Sixty of these a year join the lower end of a robot's shank to its rubber foot. All sizes run from the knee axis along the shank: two side plates, with inner faces 25 mm apart, widen from 33 mm at the knee to 38 mm at their lower ends at 177 mm, with 4.5 mm holes at 147 and 167 mm, 12 mm either side of the middle; the lower pair also holds two foot cheeks. The rubber pad, 40 mm wide and 68 mm long across the plates, has its flat upper face at 206 mm and its sole at 235 mm, and it must not peel or shear off. The foot sees up to 410 N across the shank and about 165 N sideways, on dry indoor floors.

The block fills the gap between the plates and holds the pad, so I mill it from 6061-T6, 25 mm thick and 38 mm wide to match them at their lower ends. It runs from 140 to 206 mm, and four M4 threads right through it take screws from both sides.

A flat bond alone would carry the 410 N in shear. A tongue, 14 mm long and 16 mm wide, therefore reaches into the rubber and keys the pad. The corners of its outline have 5 mm radii, so they do not cut the rubber, and the inner ones suit a 10 mm cutter. The rubber lies against the edges round its two flat sides too, and sharp ones would cut it, so these have a 1 mm radius. It runs on along the bonded face to the block's sides, where adhesive fills the small groove beside each foot cheek. I ask the pad's designer for a 1.1 mm radius in the matching corners of the pad's pocket, which leaves 0.1 mm for the bond. The tongue ends at 220 mm, with 15 mm of rubber left under it.

A 25 mm hole at 187 mm saves weight. It leaves 6.5 mm to each side and 6.5 mm to the bonded face.

The part in CadQuery (millimetres):

```python
"""Ankle block."""

import cadquery as cq

CORE_W = 25
SHANK_END_W = 38
ANKLE_SCREWS, FOOT_SCREWS = [(147, -12), (147, 12)], [(167, -12), (167, 12)]
ANKLE_X = 140
SOLE_X = 206
TONGUE = (14, 16)
TONGUE_EDGE_R = 1  # round the flat sides, so that they do not cut the rubber
ANKLE_EYE = (187, 25)

tongue = (
    cq.Workplane("XY", origin=(SOLE_X, 0, 0))
    .box(*TONGUE, CORE_W, centered=(False, True, True))
)

block = (
    cq.Workplane("XY", origin=(ANKLE_X, 0, 0))
    .box(SOLE_X - ANKLE_X, SHANK_END_W, CORE_W, centered=(False, True, True))
    .union(tongue)
    .edges("|Z")
    .filter(lambda e: abs(e.Center().y) < TONGUE[1])
    .fillet(5)
)

# the tongue's edges run smoothly into those of the bonded face, so both are rounded
block = (
    block.faces("<Z or >Z")
    .edges()
    .filter(lambda e: e.Center().x > SOLE_X - 0.01)
    .fillet(TONGUE_EDGE_R)
)

block = (
    block.faces(">Z")
    .workplane(origin=(0, 0, 0))
    .pushPoints([(ANKLE_EYE[0], 0)])
    .hole(ANKLE_EYE[1])
    .pushPoints(ANKLE_SCREWS + FOOT_SCREWS)
    .hole(4)
)

result = block
```
